- Purpose: one of two plates on a cross shaft that raise a mower's cutting deck.
- Datum: the shaft's axis, x rearward, z up, deck at mid height, in mm. The plate swings 17° each way.
- Shaft: a tube of 32 diameter, welded in.
- Pins of 10 diameter: deck at (119.5, −10.5), tie rod at (13, 56.5), actuator at (27, 117).
- The actuator's fork has a 9 mm throat; the other joints are wider.
- The deck stays level as it moves. A flat rib on it lies 71.5 below the deck's pin, from 9.5 to 49.5 behind it. At the lowest position the plate must rest on this rib, so that the deck cannot fall further if the actuator's pin is lost.
- Worst bending load: 2.8 kN along x at the actuator's pin, at mid height.
- Outdoors, dusty; 600 a year.

All joints lie in one plane, so one flat plate can carry them. The 9 mm throat allows 8 mm S235 with 0.5 mm a side. It is laser cut, with 10.2 mm pin holes and a 32.4 mm hole for the tube.

Arms 28 mm wide run from the hub to the deck's pin and to the actuator's pin, with the tie rod's hole on the latter. A web fills the corner between them.

The actuator's arm is most stressed just above that web, 36 mm over the axis. There 2.8 kN × 81 mm on a 28 × 8 mm section gives 217 MPa, against a yield of 235. A 6 mm plate would reach 289 MPa.

Beyond the deck's pin the plate continues as a heel with a 14 mm radius. At 17° down it lands on the rib, 37.5 mm behind the pin.

CAD program (build123d, mm):

```python
"""Front crank, drawn flat: the shaft's axis is at the origin, x runs rearward, y is up (the brief's z) and the thickness lies along z."""

import math
from build123d import *

PIVOT_X = (63, 450)
PIVOT_Z = 292
LIFT_TUBE_D = 32
CRANK_T = 8
CRANK_ARM = 120
CRANK_DIP = 5
TIE_R = 58
EYE_R = 14
PUSH_R, PUSH_LEAN = 120, 13
PIN_HOLE = 10.2
HEEL_X = 220
CUT_HEIGHT, CUT_RANGE = 65, (30, 100)
DECK_Z = CUT_HEIGHT + 105
DECK_RIB = (40, 40, 2)
LOW = (Align.CENTER, Align.CENTER, Align.MIN)
CUT = Mode.SUBTRACT


def sin(degrees):
    return math.sin(math.radians(degrees))


def cos(degrees):
    return math.cos(math.radians(degrees))


def polar(r, degrees, about=(0, 0)):
    return about[0] + r * cos(degrees), about[1] + r * sin(degrees)


def heading(a, b):
    return math.degrees(math.atan2(b[1] - a[1], b[0] - a[0]))


ARM = polar(CRANK_ARM, -CRANK_DIP)
FRONT_PIN, REAR_PIN = [(x + ARM[0], PIVOT_Z + ARM[1]) for x in PIVOT_X]
LIFT_RANGE = [math.degrees(math.asin((ARM[1] + h - CUT_HEIGHT) / CRANK_ARM)) + CRANK_DIP for h in CUT_RANGE]
PUSH, TIE = [polar(r, 90 - PUSH_LEAN) for r in (PUSH_R, TIE_R)]


def holes(d, points, z0=-1, z1=30):
    with Locations(*[(x, y, z0) for x, y in points]):
        Cylinder(d / 2, z1 - z0, align=LOW, mode=CUT)


RIB_TOP = DECK_Z + DECK_RIB[1]
pushed = True

landing = (HEEL_X, RIB_TOP + EYE_R)
heel = polar(math.dist(FRONT_PIN, landing), heading(FRONT_PIN, landing) - LIFT_RANGE[0], ARM)
with BuildPart() as plate:
    with BuildSketch():
        Circle(LIFT_TUBE_D / 2 + 10)
        for a, b in [((0, 0), ARM)] + ([((0, 0), PUSH), (ARM, heel)] if pushed else [((0, 0), TIE)]):
            SlotCenterPoint(((a[0] + b[0]) / 2, (a[1] + b[1]) / 2), b, 2 * EYE_R)
        Polygon((0, 0), (ARM[0] * 0.7, ARM[1] * 0.7 + EYE_R - 1), (EYE_R, 36), align=None)
    extrude(amount=CRANK_T)
    holes(LIFT_TUBE_D + 0.4, [(0, 0)])
    holes(PIN_HOLE, [ARM, TIE] + [PUSH] * pushed)

result = plate.part
```
